- 400,000 a year: the first gear on four small motors of a floor robot, two for the wheels and two for the side brushes.
- Motor shaft: 2 mm, knurled, ends 5.4 mm from the motor's face. All distances below are from that face.
- A housing wall fills the first 2 mm.
- Mating gear: acetal, module 0.5, 36 teeth, 20 degrees, teeth shifted in by 0.3 module. It lies from 2.5 to 5.0 mm, on an axis 12 mm away.
- Reduction in this stage: 3:1.
- Worst torque: 11.5 mN m, with a brush motor stalled. Speed: up to 5,500 rpm.
- Greased, indoors. The gear must stay on the shaft without a screw or glue.

A 3:1 stage against 36 teeth needs 12. So few teeth would be undercut at 20 degrees unless they are shifted out by at least (17 − 12)/17 = 0.29 module. I use 0.3, which also matches the mating gear and keeps the 12 mm centre distance.

Nylon runs well against acetal, and moulding suits 400,000 a year. At stall the teeth carry 11.5 ÷ 3 = 3.8 N over 2.5 mm, about 10 MPa with a form factor of 0.3, which is low for nylon.

The bore is 1.94 mm, so the knurled 2 mm shaft grips it. It is 3.1 deep and closed by 0.8 mm of material. The shaft's end meets that floor and sets the position without a gauge: the pinion then lies from 2.3 to 6.2 mm, clear of the wall and across the whole mating gear. A 0.3 chamfer guides the shaft in.

CAD program (build123d, mm):

```python
"""Motor pinion. It is pressed on until the shaft's end meets the floor of its bore.
z = 0 is its open end, 2.3 from the motor's face; z points away from the motor."""

import math
from build123d import *
from build123d.topology import SkipClean

ADD = Mode.ADD
CUT = Mode.SUBTRACT
ACROSS = Plane.XZ  # sketches in x and z; its own z is -y
DRAFT = 0.6
LEAD_IN = 0.3
FINE = 0.5
PINION = 12
SHIFT = 0.3
BACKLASH = 0.1
PINION_BORE = 3.1
WHEEL_MOTOR = (24.4, 30.8, 2, 5.4, 6.4, 17, 2.5, 6)


def polar(radius, degrees, about=(0, 0)):
    return about[0] + radius * math.cos(math.radians(degrees)), about[1] + radius * math.sin(math.radians(degrees))


def disc(at, d):
    return [(at[0], at[1], d / 2)]


def outline(corners, grow=0):
    """The face inside a taut band, led anticlockwise round circles (x, y, r); r is negative in a hollow and 0 at a sharp corner."""
    if len(corners) == 1:
        x, y, r = corners[0]
        return Face(Wire.make_circle(r + grow, Plane((x, y, 0))))
    normals = []
    for (x0, y0, r0), (x1, y1, r1) in zip(corners, corners[1:] + corners[:1]):
        angle = math.atan2(y1 - y0, x1 - x0) - math.acos((r0 - r1) / math.hypot(x1 - x0, y1 - y0))
        normals.append(Vector(math.cos(angle), math.sin(angle)))
    bends = []
    for (x, y, r), before, after in zip(corners, normals[-1:] + normals, normals):
        centre, sense = Vector(x, y), math.copysign(1, r)
        turn = (sense * math.degrees(math.atan2(before.cross(after).Z, before.dot(after)))) % 360
        middle = before.rotate(Axis.Z, sense * turn / 2)
        bends.append([centre + n * (r + grow) for n in (before, middle, after)] if r else [centre + (before + after) * (grow / (1 + before.dot(after)))])
    edges = []
    for bend, following in zip(bends, bends[1:] + bends[:1]):
        edges += [Edge.make_three_point_arc(*bend)] if len(bend) == 3 else []
        edges.append(Edge.make_line(bend[-1], following[0]))
    return Face(Wire(edges))


def prism(corners, start, end, grow=0, draft=DRAFT, on=Plane.XY):
    """An outline extruded from start to end, narrowing by the draft. On ACROSS, start and end are values of y."""
    start, end = (-start, -end) if on is ACROSS else (start, end)
    high, way = abs(end - start), math.copysign(1, end - start)
    if isinstance(corners, Face):
        face = corners if way > 0 else corners.rotate(Axis.X, 180)
    else:
        face = outline(corners if way > 0 else [(x, -y, r) for x, y, r in corners[::-1]], grow)
    if not draft:
        body = Solid.extrude(face, (0, 0, high))
    elif not isinstance(corners, Face) and len(corners) == 1:
        x, y, r = corners[0]
        body = Solid.make_cone(r + grow, r + grow - high * math.tan(math.radians(draft)), high, Plane((x, way * y, 0)))
    else:
        body = Solid.extrude_taper(face, (0, 0, high), draft)
    return body.transform_shape(Plane(on.offset(start).origin, x_dir=on.x_dir, z_dir=on.z_dir * way).reverse_transform)


def put(bodies, mode=ADD):
    add(bodies, clean=SkipClean.clean, mode=mode)


def pads(rows, mode=ADD, **more):
    """Several features at once, each a row of outline, start and end."""
    put([prism(*row, **more) for row in rows], mode)


def pockets(rows, **more):
    pads(rows, CUT, **more)


def drill(places, d, start, end, on=Plane.XY):
    put([prism(disc(at, d), start, end, draft=0, on=on) for at in places], CUT)


def lead_in(places, d, mouth, floor, on=Plane.XY):
    """The chamfers at the mouths of holes that run toward floor."""
    pockets([(disc(at, d + 2 * LEAD_IN), mouth, mouth + math.copysign(LEAD_IN + 0.1, floor - mouth)) for at in places], draft=45, on=on)


def bore(places, d, mouth, floor, on=Plane.XY):
    drill(places, d, mouth, floor, on)
    lead_in(places, d, mouth, floor, on)


def gear_face(module, teeth):
    """20 degree involute teeth; pinions are shifted out, wheels in."""
    shift, pressure = SHIFT if teeth == PINION else -SHIFT, math.radians(20)
    pitch = module * teeth / 2
    base, tip, root = pitch * math.cos(pressure), pitch + module * (0.95 + shift), pitch - module * (1.25 - shift)
    thick = module * (math.pi / 2 + 2 * shift * math.tan(pressure) - BACKLASH)

    def half(r):
        angle = math.acos(min(base / r, 1))
        return math.degrees(thick / (2 * pitch) + math.tan(pressure) - pressure - math.tan(angle) + angle)
    radii, edges = (root, (root + tip) / 2, tip), []
    for k in range(teeth):
        up, down = ([polar(r, k * 360 / teeth + side * half(r)) for r in radii] for side in (-1, 1))
        edges += [Edge.make_three_point_arc(*up), Edge.make_line(up[2], down[2]), Edge.make_three_point_arc(*down[::-1]), Edge.make_line(down[0], polar(root, (k + 1) * 360 / teeth - half(root)))]
    return Face(Wire(edges))


shaft = WHEEL_MOTOR[2]

with BuildPart() as pinion:
    extrude(gear_face(FINE, PINION), PINION_BORE + 0.8)
    bore([(0, 0)], shaft - 0.06, 0, PINION_BORE)

result = pinion.part
```
